A tube joint on a gas trap must not let go of the tube. This small ring does the gripping, while another ring ahead of it seals.

- Tube: 6.35 mm nominal, up to 6.48 mm, copper or stainless. Gas at 17 bar pushes it out with 56 N.
- Ahead: the front ferrule, with a flat back 9.2 mm across and a 45° mouth in it, 8 mm wide at the back and 6.5 mm at its floor.
- Behind: the nut's flat shoulder, which has a 6.5 mm hole. The ring must pass the nut's 9.9 mm thread core.
- Motion: the nut advances 1.6 mm when the joint is made. The ring must be able to move into the front ferrule before the two flat faces meet.
- Up to 100 °C. 8,000 pieces a year.

Grip comes from closing a thin nose onto the tube, so the ring is a stepped sleeve. It is turned and bored from brass C360 bar, nose outward, then parted off. Brass bites copper well; the grip on stainless tube has to be tested.

The 6.5 mm bore slides over the largest tube. The nose is 7.7 mm across, with a 0.6 mm wall, and a 45° chamfer takes its tip down to 6.9 mm. That chamfer lies flat against the front ferrule's mouth, which turns the nut's push inward.

The rim is 9.2 mm across and 1 mm thick. It gives the nut a broad face to push on and passes the thread core with 0.35 mm to spare all round.

Overall length is 2 mm. With the chamfers touching, the nose is 0.55 mm into the mouth, so 0.45 mm is left between the flat faces for the nose to move in and close.

CAD program (OpenSCAD, mm):

```openscad
// Back ferrule.

$fn = 96;

TUBE_BORE = 6.5;
FERRULE_D = 9.2;
FERRULE_NOSE_D = 6.9;
FERRULE_RIM = 1;
BACK_L = 2;
BACK_HUB_D = 7.7;

chamfer = (BACK_HUB_D - FERRULE_NOSE_D) / 2;
eps = 0.01;

module ferrule() {
    difference() {
        // Rim, hub and chamfered nose
        rotate_extrude()
            polygon([
                [0, 0],
                [FERRULE_D / 2, 0],
                [FERRULE_D / 2, FERRULE_RIM],
                [BACK_HUB_D / 2, FERRULE_RIM],
                [BACK_HUB_D / 2, BACK_L - chamfer],
                [FERRULE_NOSE_D / 2, BACK_L],
                [0, BACK_L]
            ]);

        // Tube bore
        translate([0, 0, -eps])
            cylinder(d = TUBE_BORE, h = BACK_L + 2 * eps);
    }
}

ferrule();
```
